An optical encoder at the rear of a motor has a glass disc turning between a metal base and a round circuit board. One ring, 30,000 a year, must hold the board at its height and keep dust off the disc.

Datum: top of the base's raised step, z = 0, on the shaft axis; z toward the board.

- The step is 43 mm across and 2 mm high; beyond it the base's flange lies at z -2.
- The board's underside is at z 8.5. The board is 46 mm across.
- Three M2.5 screws clamp board and ring to the base, on a 39 mm circle at 90°, 210° and 330°.
- Two 2.5 mm dowels pass at 60° and 240° on the same circle and locate the board.
- The disc is 30 mm across, with its top at z 5.5.
- Base screw heads, 5.5 mm across, stand on a 53 mm circle at 30°, 150° and 270°, up to z 1.
- About 100 °C.

The board's height decides the optical gap, so the ring has one clear seat. Three bosses, exactly 8.5 mm high, stand on the base's step right at the clamping screws. The thin wall between them carries nothing.

That wall is about 1.6 mm thick and continues below the step as a 1.5 mm skirt. The skirt overlaps the step's side, so dust has no straight way in. It ends 0.5 mm above the flange and can't lift the bosses off their seat.

The outside is 46 mm at the board and 46.3 at the skirt, which clears the base screws' heads by about 0.6 mm. The bosses reach in to radius 16.8, 1.8 mm from the disc.

Glass-filled PBT is stiff enough at 100 °C, and the shape moulds with 0.6 to 1° of draft and no slides. The dowels do the locating, so the screw holes are a loose 2.7 mm.

The part in CadQuery (millimetres):

```python
"""Dust ring."""

import math
import cadquery as cq

PIN_DRAFT = 0.6
BASE_AT = 136
BASE_STEP_D = 43
BASE_H = 4.5
ENCODER_D = 46
ENCODER_AT = 149
ENCODER_PCD = 39
ENCODER_SCREW_HOLE = 2.7
RING_SKIRT, RING_BOSS_D = 1.5, 5.4
RING_H = ENCODER_AT - BASE_AT - BASE_H


def polar(radius, angle):
    return radius * math.cos(math.radians(angle)), radius * math.sin(math.radians(angle))


def bolt_circle(pcd, count, first=0):
    return [polar(pcd / 2, first + 360 / count * k) for k in range(count)]


def lean(depth, draft):
    return depth * math.tan(math.radians(draft))


ENCODER_SPOTS = bolt_circle(ENCODER_PCD, 3, 90)

inside, height = BASE_STEP_D / 2 + 0.1, RING_H + RING_SKIRT
part = (
    cq.Workplane("XZ")
    .polyline([(inside, -RING_SKIRT), (ENCODER_D / 2 + lean(height, 1), -RING_SKIRT), (ENCODER_D / 2, RING_H),
               (inside - lean(height, 1), RING_H)])
    .close()
    .revolve(360, (0, 0, 0), (0, 1, 0))
)

# Screw bosses, widest at the top of the ring
boss = (
    cq.Workplane("XY")
    .placeSketch(cq.Sketch().rect(RING_BOSS_D + 0.4, RING_BOSS_D).vertices().fillet(1.3))
    .extrude(RING_H, taper=PIN_DRAFT)
    .mirror("XY")
    .translate((ENCODER_PCD / 2 + 0.2, 0, RING_H))
)
for angle in (90, 210, 330):
    part = part.union(boss.rotate((0, 0, 0), (0, 0, 1), angle))

screw_holes = (
    cq.Workplane("XY")
    .pushPoints(ENCODER_SPOTS)
    .circle(ENCODER_SCREW_HOLE / 2 + lean(RING_H, PIN_DRAFT))
    .extrude(RING_H, taper=PIN_DRAFT)
)

result = part.cut(screw_holes)
```
